Housing for a robot's head joints; one design serves both pan and tilt.

- Datum: output axis z, wheel's mid-plane z = 0, rear face y = -62.
- Worm wheel: 78 mm pitch diameter, about 82 mm over its teeth, hub 33 mm long. Below it, a 25 x 47 x 12 bearing and a 25 x 35 x 4 seal.
- Worm: parallel to y at x = 50, tips 27.2 mm at most. Its 12 x 28 x 8 bearings lie 28 to 36 mm either side of the wheel's axis.
- Motor: on the rear face, four M4 on a 35 mm square round the worm. Its 28 mm spigot reaches 25.5 mm into the worm's bore and holds the rear bearing through a 0.5 mm shim.
- A lid with the upper bearing and an 86 mm spigot seats at z = 25.
- Rear link: four M8 on a 22 mm square and two 8 mm dowels at z = ±17, centred on x = 0 for pan or x = -22 for tilt. The pan link's face is 50 mm round; the tilt link's is 62 mm wide along z.
- A yoke turns round it, at most 95° each way from forward: cheeks 68 mm apart, bridge 82 mm from the axis.
- 180 N m output, 200 N m bending at the rear face; rain.
- 60 a year.

Bearing seats in two crossing directions must hold a worm mesh true. At 60 a year that means milling from solid 6061-T6.

- The wheel's room is an 86 mm bore, open at the top, with a bay for the worm. The lower bearing's seat and the seal's bore lie on the same axis in a 16.5 mm floor.
- Both worm bearings share one 28 mm bore from the rear face, so they line up, and the worm's 27.2 mm tips pass through it.
- The front is rounded to 52 mm and the side stops at x = 72, inside the yoke's 82 mm. With its lid the box is 66 mm high, 1 mm clear of each cheek.
- The rear wall is 19 mm at its thinnest, so M8 threads 14 mm deep don't break into the grease.
- Six M8 and four dowel holes give both link positions. The middle pair of screws serves either, and one program makes both boxes.
- Seven M4 screws hold the lid.
- The tilt link's face reaches z = 31, 6 mm over the edge of the lid, which is still drawn flush with the rear face. Such a lid could stand proud by its tolerances and hold the link off its seat, so the lid's designer is asked to set its rear edge back 0.5 mm, to y = -61.5, and no lid may be made before that. The link then seats on the box alone, up to z = 25.

The model, in FreeCAD:

```python
"""Worm box. The output axis is z, forward is +y, and the worm lies on the +x side."""

import math
import FreeCAD as App
import Part
from FreeCAD import Vector

WORM_CENTRES = 50
WORM_SEAT = 28
SEAL_D = 35
BOX_R, BOX_REAR, BOX_SIDE, BOX_HALF, BOX_LID_T, BOX_BORE, PAD_PITCH = 52, 62, 72, 33, 8, 86, 22
BOX_HUB = 16.5
PAD_DOWEL = 17
BOX_LID_SCREWS = [(-44, -52), (23, -54), (-47, -14), (-24, 41), (26, 40), (62, -42), (60, 34)]
HEAD_MOTOR_SCREW = 17.5
PITCH = {3: 0.5, 4: 0.7, 5: 0.8, 6: 1, 8: 1.25, 10: 1.5, 12: 1.75, 16: 2}
TAP_DRILL = {3: 2.5, 4: 3.3, 5: 4.2, 6: 5, 8: 6.8, 10: 8.5, 12: 10.2, 16: 14}
BEARINGS = {"6204": (20, 47, 14), "6207": (35, 72, 17), "6901": (12, 24, 6), "7001": (12, 28, 8), "7002": (15, 32, 9), "NJ204": (20, 47, 14), "NJ1005": (25, 47, 12)}
TIGHT = 0.02  # the interference of a press fit; a small bearing takes half of it, k6 and M7
Y, Z = Vector(0, 1, 0), Vector(0, 0, 1)


def square(half):
    return [(a, b) for a in (-half, half) for b in (-half, half)]


def panel(x0, x1, y0, y1, radius):
    r = radius
    return band([(x0 + r, y0 + r, r), (x1 - r, y0 + r, r), (x1 - r, y1 - r, r), (x0 + r, y1 - r, r)])


def wrap(circles):
    """The arcs and straights of a band round circles (x, y, radius), anticlockwise."""
    pairs = list(zip(circles, circles[1:] + circles[:1]))
    normals = [math.atan2(b[1] - a[1], b[0] - a[0]) - math.acos((a[2] - b[2]) / math.dist(a[:2], b[:2])) for a, b in pairs]
    rim = lambda c, turn: Vector(c[0] + c[2] * math.cos(turn), c[1] + c[2] * math.sin(turn), 0)
    edges = []
    for k, (a, b) in enumerate(pairs):
        first, last = normals[k - 1], normals[k]
        edges += [
            Part.Arc(rim(a, first), rim(a, first + (last - first) % math.tau / 2), rim(a, last)).toShape(),
            Part.LineSegment(rim(a, last), rim(b, last)).toShape(),
        ]
    return edges


def band(circles):
    return Part.Face(Part.Wire(wrap(circles)))


def slab(face, z0, z1):
    return face.translated(Vector(0, 0, z0)).extrude(Vector(0, 0, z1 - z0))


def level(points, z):
    return [(x, y, z) for x, y in points]


def drill(shape, d, depth, mouths, face=Z):
    """Holes into the face that looks this way."""
    for mouth in mouths:
        shape = shape.cut(Part.makeCylinder(d / 2, depth, Vector(*mouth), face * -1))
    return shape


def tap(shape, d, depth, mouths, face=Z):
    """Blind threads of this depth; the tap drill goes two pitches further."""
    shape = drill(shape, d, depth, mouths, face)
    return drill(shape, TAP_DRILL[d], depth + 2 * PITCH[d], mouths, face)


def seat_of(bearing):
    """The bore, to M7, and the depth that take its outer ring."""
    _, d, width = BEARINGS[bearing]
    return d - TIGHT / 2, width


def worm_room(bore, z0, z1):
    """The room for a worm wheel at the origin and its worm, which lies along y on the +x side."""
    wheel = Part.makeCylinder(bore / 2, z1 - z0, Vector(0, 0, z0))
    worm = slab(panel(0, WORM_CENTRES + 16, -26, 26, 9), z0, z1)
    return wheel.fuse(worm).removeSplitter()


def worm_bore(shape, mouth, face):
    """For the worm's two angular-contact bearings, face to face; its floor clears the inner ring."""
    seat, width = seat_of("7001")
    shape = drill(shape, seat, BOX_REAR + WORM_SEAT + width, [mouth], face)
    return drill(shape, 22, BOX_REAR + WORM_SEAT + width + 1, [mouth], face)


PAD_DOWELS = [(0, -PAD_DOWEL), (0, PAD_DOWEL)]
BOX_DOWELS = [(x, -BOX_REAR, z) for x in (0, -PAD_PITCH) for _, z in PAD_DOWELS]


def worm_box_outline():
    return band([(-BOX_R + 5, -BOX_REAR + 5, 5), (BOX_SIDE - 2, -BOX_REAR + 2, 2), (BOX_SIDE - 14, 28, 14), (0, 0, BOX_R)])


top = BOX_HALF - BOX_LID_T
seat, width = seat_of("NJ1005")
box = slab(worm_box_outline(), -BOX_HALF, top)
box = box.cut(worm_room(BOX_BORE, -BOX_HUB, top))
box = drill(box, seat, width, [(0, 0, -BOX_HUB)])
box = drill(box, SEAL_D, BOX_HALF, [(0, 0, 0)])
box = worm_bore(box, (WORM_CENTRES, -BOX_REAR, 0), -Y)
box = tap(box, 4, 10, level(BOX_LID_SCREWS, top))
box = tap(box, 4, 9, [(WORM_CENTRES + a, -BOX_REAR, b) for a, b in square(HEAD_MOTOR_SCREW)], -Y)
box = tap(box, 8, 14, [(k * PAD_PITCH, -BOX_REAR, side * PAD_PITCH / 2) for k in (-1.5, -0.5, 0.5) for side in (1, -1)], -Y)
box = drill(box, 8, 13, BOX_DOWELS, -Y)

result = box.removeSplitter()
Part.show(result)
```
